Twenty of these divide a dartboard's face into 18 degree sectors, so we need 120,000 a year. Heights are from the playing face, radii from the board's centre.

Six rings of 1.4 mm wire lie on the face. The innermost, with its centreline at radius 7.05 mm, has two staples of its own, and the part must stay outside it. The other five have centrelines at radii 16.6, 96.9, 106.3, 159.9 and 169.3 mm. The part must run from the 16.6 mm ring past the largest, hold all five down, and stay clear of the numbers, which begin at 195 mm. The face is packed sisal, 20 mm deep. Staples with a 1.4 mm inside width will hold the part at radii 101.6 and 164.6 mm.

Steel-tip darts of about 24 g strike it constantly. It should turn them to one side rather than bounce them out, and it mustn't bend. Welding at the crossings is ruled out.

Round spring steel wire, 1.4 mm thick, fits the staples, gives a point little to land on, and resists bending under hits. A wire bender makes the whole shape in one plane, and zinc plating protects it.

Without welds, the shape has to do the holding. At the centre the wire hooks over the 16.6 mm ring. At the other four it humps up by one wire diameter, so it rests on each ring and presses it to the face. Between humps it lies on the sisal. The rings of a pair are 9.4 mm apart and the humps use 7.4 mm, which leaves a 2 mm flat for the staple.

Every bend has a 2.8 mm centreline radius, twice the wire, which hard wire can take. Both ends turn down and reach 15 mm into the sisal, 5 mm short of its rear, with 0.5 mm chamfers for driving. The outer end is at 181 mm, well clear of the numbers. The hooks do stand slightly inside the 16.6 mm ring.

The part in CadQuery (millimetres):

```python
"""Radial."""

import cadquery as cq
from math import acos, copysign, cos, degrees, radians, sin, sqrt

WIRE = 1.4
BED_WIDTH = 8
DOUBLE_R = 170
TREBLE_R = 107
RING_R = {"outer double": DOUBLE_R - WIRE / 2, "inner double": DOUBLE_R - BED_WIDTH - 1.5 * WIRE,
          "outer treble": TREBLE_R - WIRE / 2, "inner treble": TREBLE_R - BED_WIDTH - 1.5 * WIRE}
BULL_R = {"outer": (31.8 + WIRE) / 2, "inner": (12.7 + WIRE) / 2}
WIRE_R, SPIKE, SPIKE_CHAMFER = 2 * WIRE, 15, 0.5  # bend radius of the hard wire; its ends are driven into the sisal
HOOK_R, RADIAL_TO = BULL_R["outer"] + sqrt((WIRE_R - WIRE) ** 2 - (WIRE / 2) ** 2), 181
RADIAL_FROM = HOOK_R - WIRE_R
HOOK, HUMP = (degrees(acos(1 - rise / (2 * WIRE_R))) for rise in (WIRE_R - WIRE / 2, WIRE))
HOOK_L, HUMP_L = (2 * WIRE_R * sin(radians(angle)) for angle in (HOOK, HUMP))
CROSSINGS = [HOOK_R + HOOK_L - HUMP_L, *sorted(RING_R.values())]
RADIAL = ((RADIAL_FROM, -SPIKE), 90, [
    SPIKE, (WIRE_R, -90 - HOOK), (WIRE_R, HOOK),
    *[s for a, b in zip(CROSSINGS, CROSSINGS[1:]) for s in (b - a - 2 * HUMP_L, (WIRE_R, HUMP), (WIRE_R, -2 * HUMP), (WIRE_R, HUMP))],
    RADIAL_TO - CROSSINGS[-1] - HUMP_L - WIRE_R, (WIRE_R, -90), SPIKE + WIRE / 2 - WIRE_R])


def bent_line(start, heading, strokes):
    (x, y), way = start, radians(heading)
    line = cq.Workplane("XY").moveTo(x, y)
    for stroke in strokes:
        if isinstance(stroke, tuple):
            radius, angle = stroke
            arm, turn = copysign(radius, angle), radians(angle)
            cx, cy = x - arm * sin(way), y + arm * cos(way)
            mid, (x, y) = [(cx + arm * sin(way + t), cy - arm * cos(way + t)) for t in (turn / 2, turn)]
            line = line.threePointArc(mid, (x, y))
            way += turn
        else:
            x, y = x + stroke * cos(way), y + stroke * sin(way)
            line = line.lineTo(x, y)
    return line.wire()


def bent_wire(shape, d):
    (x, y), heading, _ = shape
    way = (cos(radians(heading)), sin(radians(heading)), 0)
    profile = cq.Workplane(cq.Plane(origin=(x, y, 0), xDir=(0, 0, 1), normal=way)).circle(d / 2)
    return profile.sweep(bent_line(*shape))


radial = bent_wire(RADIAL, WIRE).faces("%PLANE").edges().chamfer(SPIKE_CHAMFER)

result = radial
```
